A stack of these forms the 75 mm long iron core of a servo motor's stator. It is shrunk into an aluminium housing bored to 82 mm, which reaches 105 °C, and an M4 set screw through the housing must be able to key it against 8 Nm. Inside turns a six-pole magnet rotor, 49 mm across, at up to 4,000 rpm, with 0.5 mm of running clearance. The winding has 18 coil sides, each of 22 turns of 1.06 mm wire, drawn in from the bore with 0.25 mm of insulation round them. 900,000 sheets are needed a year.

Six poles at 4,000 rpm reverse the iron at 200 Hz, so the core has to be laminated. M400-50A at 0.5 mm is a fair balance of loss and price, and 150 sheets make up the 75 mm. At 900,000 a year they come from a progressive die.

The bore is 50 mm. There is one slot per coil side, with teeth 4.6 mm wide and parallel, so the flux density stays even along them. Each slot has about 48 mm² for 19.4 mm² of copper. Its mouth is 2.2 mm, enough for the wires to pass, and its floor is round so that the insulation lies flat. About 5.8 mm of yoke remains behind it.

The outside is 82.1 mm. Of that 0.1 mm of interference, the hot housing takes up 11.5e-6 × 82 × 85 = 0.08 mm. A notch 4.1 mm wide takes the set screw; it lies over a tooth, where the iron is deepest.

The model, in FreeCAD:

```python
"""Stator sheet."""

from math import cos, radians, sin, tan

import FreeCAD as App
import Part
from FreeCAD import Vector

STATOR_D = 82
STATOR_SHRINK = 0.1
STATOR_BORE = 50
NOTCH_W = 4.1
NOTCH_FLOOR = 39.5
SHEET = 0.5
SLOTS = 18
TOOTH = 4.6
SLOT_MOUTH = 2.2
TIP_AT, SLOT_FROM, SLOT_CENTRE = 25.8, 26.5, 32
SLOT_PITCH = 360 / SLOTS


def polar(r, angle):
    return (r * cos(radians(angle)), r * sin(radians(angle)))


def annulus(outside, bore, height):
    return Part.makeCylinder(outside / 2, height).cut(Part.makeCylinder(bore / 2, height))


def slot_flank(x):
    """Half the width of a slot at x, between teeth with parallel sides."""
    return x * tan(radians(SLOT_PITCH / 2)) - TOOTH / 2 / cos(radians(SLOT_PITCH / 2))


def mirrored(half):
    return half + [(x, -y) for x, y in reversed(half)]


def slot_radius(centre):
    """Of the circle that touches both flanks of a slot."""
    return centre * sin(radians(SLOT_PITCH / 2)) - TOOTH / 2


def slot_section(mouth, centre=SLOT_CENTRE):
    """A slot, from one side of its mouth round its floor, which bulges outward."""
    r = slot_radius(centre)
    x, y = polar(r, 90 + SLOT_PITCH / 2)
    flanks = [Vector(*p, 0) for p in mirrored([(centre + x, y), *mouth[::-1]])]
    floor = Part.Arc(flanks[-1], Vector(centre + r, 0, 0), flanks[0]).toShape()
    return Part.Face(Part.Wire(Part.makePolygon(flanks).Edges + [floor]))


TOOTH_TIP = [(STATOR_BORE / 2 - 1, SLOT_MOUTH / 2), (TIP_AT, SLOT_MOUTH / 2), (SLOT_FROM, slot_flank(SLOT_FROM))]

slot = slot_section(TOOTH_TIP).extrude(Vector(0, 0, SHEET))
slots = [slot.rotated(Vector(0, 0, 0), Vector(0, 0, 1), i * SLOT_PITCH) for i in range(SLOTS)]

notch = Part.makeBox(NOTCH_W, STATOR_D / 2 + 0.3 - NOTCH_FLOOR, SHEET, Vector(-NOTCH_W / 2, NOTCH_FLOOR, 0))
floor_corners = [
    e for e in notch.Edges
    if abs(e.CenterOfMass.y - NOTCH_FLOOR) < 1e-4 and abs(e.CenterOfMass.z - SHEET / 2) < 1e-4
]
notch = notch.makeFillet(0.4, floor_corners)

sheet = annulus(STATOR_D + STATOR_SHRINK, STATOR_BORE, SHEET)
sheet = sheet.cut(slots + [notch]).removeSplitter()

result = sheet
Part.show(result)
```
